- Holds apart the inner rings of the two ball bearings in a trainer's pedal.
- Datum: the first bearing's face on the crank's side, away from the spacer. Both are 6203, 17 × 40 × 12 mm, and the second starts 24 mm from the datum.
- The inner rings are 24.4 mm across at the shoulder and have 0.6 mm edges at the bore.
- The pin through them measures 16.98 mm.
- The hub round the spacer has a web with a 23.5 mm bore, and turns while the spacer stands still on the pin.
- An end screw clamps the stack with up to 10 kN.
- The pin is pushed in last, when nobody can reach the spacer.
- 800 a year.

Its length is settled by the bearings: 24 − 12 = 12 mm, with both ends square, or the rings would tilt when clamped.

What remains is the diameter. I make it 23 mm. That keeps it on the inner rings and off the seals, and leaves 0.25 mm all round inside the hub's web. The web then holds the loose spacer nearly in line until the pin comes through. A thinner sleeve would drop and block the pin. The bore is 17.2 mm, so it slides over the pin without locating on it.

Beyond the rings' rounded edges about 155 mm² touches, so 10 kN gives 64 MPa. Aluminium 6061-T6 takes that easily and turns fast from bar, so steel would add only weight.

The model, in FreeCAD:

```python
"""Pedal spacer. z = 0 is its end on the first bearing, 12 mm from the datum, and z runs toward the second."""

import FreeCAD as App
import Part
from FreeCAD import Vector

PEDAL_BEARING = (17, 40, 12, 24.4)
HUB_SPAN = 24
SPACER_D = 23


def rod(diameter, start, end):
    return Part.makeCylinder(diameter / 2, end - start, Vector(0, 0, start))


length = HUB_SPAN - PEDAL_BEARING[2]
spacer = rod(SPACER_D, 0, length).cut(rod(PEDAL_BEARING[0] + 0.2, -1, length + 1))

result = spacer
Part.show(result)
```
